The hub joins a rover's wheel to its driven axle; four a year.

Count lengths outward from its inner end, which presses on a 22 mm steel ring. The axle is 16.97 mm across and ends at 41 mm. A 5 x 5 x 28 key with round ends lies in it, seated 3 mm deep, from 6 to 34 mm. A screw in the axle's end pulls a 22 mm washer against the hub to clamp the whole stack. The wheel is a 5 mm plate with a 32.3 mm centre hole and six 5.5 mm holes on a 54 mm circle; its inner face belongs at 37 mm.

Four fixed screw heads, 8.5 mm across on a 45 mm circle, stand 3 mm past the hub's inner end and must not touch it. Torque peaks at 25 N m. The wheel carries 190 N, and 110 N sideways at a radius of 183 mm. Sharp dust everywhere.

Nearly everything here is round about one axis, so the hub is turned from 6061-T6 and black anodised. Pilot, wheel seat and bore are cut in one chucking, which keeps the wheel true to the axle.

The boss is 32 mm across. The fixed heads reach in to a radius of 18.25 mm, so it clears them by 2.25. The flange, 66 x 8 mm, starts 29 mm out, well past them. It has six M5 threads right through, and a 32 mm pilot, 6 mm long, centres the wheel.

The hub is 43 mm long, 2 more than the axle reaches. The washer therefore bears on the hub and not on the axle's end.

The keyway is broached 2.3 mm deep. At 25 N m the key pushes with 25 / 0.0085 = 2.9 kN on about 23 x 2 mm, or 64 MPa, which the aluminium stands. Outside the keyway 5.2 mm of wall remains.

The part in build123d (millimetres):

```python
"""Hub."""

import math
from build123d import *

LEAD_IN = 0.5
SPOKES = 6
HUB_D, HUB_FLANGE, HUB_FLANGE_T, HUB_PCD, HUB_PILOT, HUB_L = 32, 66, 8, 54, 6, 43
AXLE_D = 17
KEY_W = 5
KEY_WAY = 2.3


def circle_of(pcd, count, start=0):
    return [(pcd / 2 * math.cos(math.radians(start + 360 * k / count)), pcd / 2 * math.sin(math.radians(start + 360 * k / count))) for k in range(count)]


def block(x0, y0, z0, x1, y1, z1, mode=Mode.ADD):
    with Locations(((x0 + x1) / 2, (y0 + y1) / 2, (z0 + z1) / 2)):
        Box(abs(x1 - x0), abs(y1 - y0), abs(z1 - z0), mode=mode)


def bores(d, depth, places):
    """Flat-bottomed holes, each into the face that its place lies on."""
    with Locations(*places):
        Cylinder(d / 2, depth, align=(Align.CENTER, Align.CENTER, Align.MAX), mode=Mode.SUBTRACT)


def half_section(points):
    """The section of a round piece, from (radius, z) points."""
    with BuildSketch(Plane.XZ) as section:
        Polygon(*points, align=None)
    return section.sketch


def hub_section():
    bore, r, flange, top, c = AXLE_D / 2, HUB_D / 2, HUB_FLANGE / 2, HUB_L - HUB_PILOT, LEAD_IN
    return [(bore + c, 0), (r - c, 0), (r, c), (r, top - HUB_FLANGE_T), (flange - c, top - HUB_FLANGE_T), (flange, top - HUB_FLANGE_T + c), (flange, top - c), (flange - c, top),
            (r, top), (r, HUB_L - c), (r - c, HUB_L), (bore, HUB_L), (bore, c)]


with BuildPart() as part:
    revolve(half_section(hub_section()), Axis.Z)
    block(0, -KEY_W / 2, 0, AXLE_D / 2 + KEY_WAY, KEY_W / 2, HUB_L, Mode.SUBTRACT)
    bores(5, HUB_FLANGE_T, [Pos(x, y, HUB_L - HUB_PILOT) for x, y in circle_of(HUB_PCD, SPOKES)])

result = part.part
```
